A robot's slide runs out over the mould on two parallel cantilevers; this is the right-hand one. In mm, s from the root end, h from the underside.

- Carriage plate below, s 1–225: M10 screws at s 23, 53, 165, 205; 8 mm pins at s 38, 185.
- Rail, 20 wide, s 295–1655, M5 every 60, underside at h 132. It is aligned from the slide, so it needs sideways play.
- Tip plate at s 1695: M8 at h 8, 122.
- At h 130: stop, M6, s 253, ±18 across; cover brackets, M5, s 11 and 189, ±17.
- Below: shelf, six M5 from s 307.5, pitch 256.
- Inner side, h 78: M4 at s 320 and 1220, each ±25.
- Outer side, h 116: M4 at s 262, 285. Also there, a spare M4 at s 467, h 101, closed by a screw. Root end: M5 at h 122.
- Load: to be safe, the slide's whole 700 N down, 1180 beyond the carriage plate.
- 300 a year.

Stiffness for little weight decides here, so it is a hollow 6063-T6 extrusion, 60 × 130 mm, sawn to 1695 mm. The flanges are 8 mm and the side walls only 4 mm, which gives about 5.4 million mm⁴. Under 700 N it bends 700 × 1180³ / (3 × 70,000 × 5.4 million) = 1.0 mm. Stress at the stop's holes near the root is about 11 MPa.

A rib 18 mm wide thickens the middle of each flange to 16 mm. It gives thread to the rail, carriage and shelf screws, and at the ends to the tip plate's M8 and the root's M5.

An extruded surface is not straight enough for a rail. The profile therefore has a 28 mm land, 4 mm high, which is milled down to h 132 and leaves a low ledge at one side. The ledge stands 0.5 mm clear of the rail, so the slide can set it parallel. Toward the root the land is milled off to seat the stop.

The part in CadQuery (millimetres):

```python
"""Right member."""

import cadquery as cq

PITCH = {5: 0.8, 8: 1.25}
CORE = {5: 4.2, 8: 6.8}
DOWEL_PLAY = 0.02  # a pin is tight in one piece and slips into the other
LAND_W, LEDGE_H, LEDGE_PLAY = 28, 2, 0.5  # an extruded land is milled down to a size 20 rail's seat and its ledge
RAIL_W, RAIL_PITCH = 20, 60

MEMBER_W, MEMBER_H, MEMBER_Y = 60, 130, (-1480, 215)
MEMBER_WALL, MEMBER_FLANGE, MEMBER_BOSS = 4, 8, (18, 16)
MEMBER_L = MEMBER_Y[1] - MEMBER_Y[0]
SEAT, LAND_END = MEMBER_H + 2, -76  # the lands are cut away behind the rails
CROSSWISE_RAIL_Y = -760
SHELF_TRAY_Y = (-1405, -60)
CROSSWISE_DOG_Y, CROSSWISE_DOG_Z = (-105, -1005), 78
DOG_HOLES = 50
PAST = 0.5  # through holes run out past the wall


def both(middle, offset):
    return (middle - offset, middle + offset)


def row(middle, pitch, count):
    return [middle + pitch * (k - (count - 1) / 2) for k in range(count)]


def along(*ys):
    """Coordinates along the frame, measured from the member's back end."""
    return [y - MEMBER_Y[1] for y in ys]


MEMBER_SCREWS = [(0, y) for y in along(10, 50, 162, 192)]
MEMBER_DOWELS = [(0, y) for y in along(30, 177)]
TIE_SCREWS = [(0, z) for z in both(MEMBER_H / 2, (MEMBER_H - MEMBER_BOSS[1]) / 2)]
CROSSWISE_RAIL_SCREWS = [(0, y) for y in along(*row(CROSSWISE_RAIL_Y, RAIL_PITCH, 23))]
STOP_SCREWS = [(x, y) for x in both(0, 18) for y in along(-38)]
STAY_SCREWS = [(x, y) for x in both(0, 17) for y in along(26, 204)]
SKIRT_SCREWS = [(y, 116) for y in along(-70, -47)]
BLANKING_SCREW = [(y, 101) for y in along(-252)]  # closes a spare tapped hole in the right member
SKIRT_END_SCREW = [(0, MEMBER_H - MEMBER_BOSS[1] / 2)]
SHELF_TRAY_SCREWS = [(0, y) for y in along(*row(sum(SHELF_TRAY_Y) / 2, 256, 6))]
CROSSWISE_DOG_SCREWS = [(y, CROSSWISE_DOG_Z) for middle in CROSSWISE_DOG_Y for y in along(*both(middle, DOG_HOLES / 2))]


def holes(face, points, d, depth):
    """Round holes from a face; a negative depth runs against the face's normal."""
    return face.pushPoints(points).circle(d / 2).extrude(depth)


def tap(face, points, size, reach, way):
    """Tapped holes: two pitches of thread and two of tap drill past the screw's tip."""
    depth = reach + 2 * PITCH[size]
    thread = holes(face, points, size, way * depth)
    drill = holes(face, points, CORE[size], way * (depth + 2 * PITCH[size]))
    return thread.union(drill)


# A box with thick flanges, a rib inside each for the screws, and a land for the rail; 6063 extrusion.
side, rib = MEMBER_W / 2 - MEMBER_WALL, MEMBER_BOSS[0] / 2
lower = [
    (-side, MEMBER_FLANGE),
    (-rib, MEMBER_FLANGE),
    (-rib, MEMBER_BOSS[1]),
    (rib, MEMBER_BOSS[1]),
    (rib, MEMBER_FLANGE),
    (side, MEMBER_FLANGE),
]
upper = [(-u, MEMBER_H - v) for u, v in lower]
cavity = cq.Workplane("XZ").polyline(lower + upper).close().extrude(MEMBER_L).edges("|Y").fillet(2)

# The rail's seat and its ledge are milled.
land_end = LAND_END - MEMBER_Y[1]
ledge = -(RAIL_W / 2 + LEDGE_PLAY)
land = (
    cq.Workplane("XZ", origin=(0, land_end, 0))
    .polyline([
        (-LAND_W / 2, MEMBER_H),
        (LAND_W / 2, MEMBER_H),
        (LAND_W / 2, SEAT),
        (ledge, SEAT),
        (ledge, SEAT + LEDGE_H),
        (-LAND_W / 2, SEAT + LEDGE_H),
    ])
    .close()
    .extrude(MEMBER_L + land_end)
)

member = (
    cq.Workplane("XZ")
    .center(0, MEMBER_H / 2)
    .rect(MEMBER_W, MEMBER_H)
    .extrude(MEMBER_L)
    .edges("|Y")
    .fillet(2)
    .union(land)
    .cut(cavity)
)

bottom = cq.Workplane("XY")
top = cq.Workplane("XY", origin=(0, 0, MEMBER_H))
seat = cq.Workplane("XY", origin=(0, 0, SEAT))
front = cq.Workplane("XZ", origin=(0, -MEMBER_L, 0))
back = cq.Workplane("XZ")
left = cq.Workplane("YZ", origin=(-MEMBER_W / 2, 0, 0))
right = cq.Workplane("YZ", origin=(MEMBER_W / 2, 0, 0))

member = (
    member
    .cut(holes(bottom, MEMBER_SCREWS, 10, MEMBER_BOSS[1] + PAST))
    .cut(holes(bottom, MEMBER_DOWELS, 8 + DOWEL_PLAY, MEMBER_BOSS[1] + PAST))
    .cut(holes(bottom, SHELF_TRAY_SCREWS, 5, MEMBER_BOSS[1] + PAST))
    .cut(holes(seat, CROSSWISE_RAIL_SCREWS, 5, -(MEMBER_BOSS[1] + SEAT - MEMBER_H + PAST)))
    .cut(holes(top, STOP_SCREWS, 6, -(MEMBER_FLANGE + PAST)))
    .cut(holes(top, STAY_SCREWS, 5, -(MEMBER_FLANGE + PAST)))
    .cut(holes(left, CROSSWISE_DOG_SCREWS, 4, MEMBER_WALL + PAST))
    .cut(holes(right, SKIRT_SCREWS + BLANKING_SCREW, 4, -(MEMBER_WALL + PAST)))
    .cut(tap(front, TIE_SCREWS, 8, 30 - 11, -1))
    .cut(tap(back, SKIRT_END_SCREW, 5, 12 - 2, 1))
)

result = member
```
